Four links hang a mower's cutting deck from its lift arms. They also keep it from swaying sideways on a 50° bank, and each corner must be adjustable so that the deck can be levelled.

- Lower pivot: turns on a fixed sleeve, 16 mm in diameter and 10.6 mm long, between two steel faces.
- Upper pivot: at the nominal setting 142.4 mm above the lower one and 11 mm ahead of it. An M10 bolt clamps the link against a sleeve that turns in the arm.
- Adjustment: shorten by up to 60 mm, without removing the link.
- Loads on one link: 2.4 kN along it, when the deck's front wheels strike a bank; 250 N sideways at the same time.
- Grit, clippings and washing; 1,200 a year.

Sideways stiffness sets the thickness. The lower sleeve allows 10.6 mm between its faces, so a 10 mm plate turns freely with 0.3 mm a side and cannot cock.

Held at both ends, the link bends by 250 N × 143 mm / 2 = 18 N·m. Its weakest place is the lower eye, where 34 mm less 16.5 mm of hole remain. The section modulus there is 292 mm³, and the bending stress 61 MPa. The 2.4 kN along the link adds 14. It also comes in from the side, since the middle of the arm lies 10.3 mm from the link's: that bends the link by up to 25 N·m, another 85 MPa. S235 stands the 160 MPa in all, 1.5 times below its yield point.

The eye is 16.5 mm, for a free fit on the sleeve. The upper end has a slot 10.5 mm wide that lets the pivot distance go from 143 down to 78 mm. Slackening one bolt is enough to level a corner.

The setting is held by friction. The upper sleeve, 16 mm in diameter, bears only on the slot's two edges, on 38 mm². The usual 25 kN of an M10 bolt would press there with 660 MPa and dent the link, as S235 takes about 490. Tightened to only 30 N·m, the bolt gives about 15 kN and 390 MPa. But only the sleeve's face ties the link to the arm, since the nut can shift with the link. At 0.12 that holds 1.8 kN, against 2.4 kN, so as drawn the setting can slip. The upper sleeve must therefore be 18 mm in diameter, in an 18.5 mm eye in the arm. It then bears on 67 mm², where 25 kN, at 50 N·m, presses with 370 MPa and holds 3 kN. The link itself stays as it is. The outline is laser cut with round ends and needs no bending.

The model, in CadQuery:

```python
"""Hanger link, drawn lying along x, with its lower pivot at the origin. Its upper pivot is clamped in the slot, which levels the deck."""

import math
import cadquery as cq


def polar(centre, r, angle):
    return centre[0] + r * math.cos(math.radians(angle)), centre[1] + r * math.sin(math.radians(angle))


LUG_T = 10
EYE_D = 16.5
LIFT_SHAFTS = [(-1034, 418), (-436, 418)]
ARM_R = 118
ARM_ANGLE = 28
ARM_TIPS = [polar(s, ARM_R, ARM_ANGLE) for s in LIFT_SHAFTS]
HANGER_PINS = [(x + 11, 331) for x, z in ARM_TIPS]
HANGER_T = LUG_T


length = math.dist(HANGER_PINS[0], ARM_TIPS[0])
link = (
    cq.Workplane("XZ")
    .workplane(offset=-HANGER_T / 2)
    .moveTo(length / 2, 0)
    .slot2D(length + 34, 34)
    .moveTo(0, 0)
    .circle(EYE_D / 2)
    .moveTo(length - 65 / 2, 0)
    .slot2D(65 + 10.5, 10.5)
    .extrude(HANGER_T)
)

result = link
```
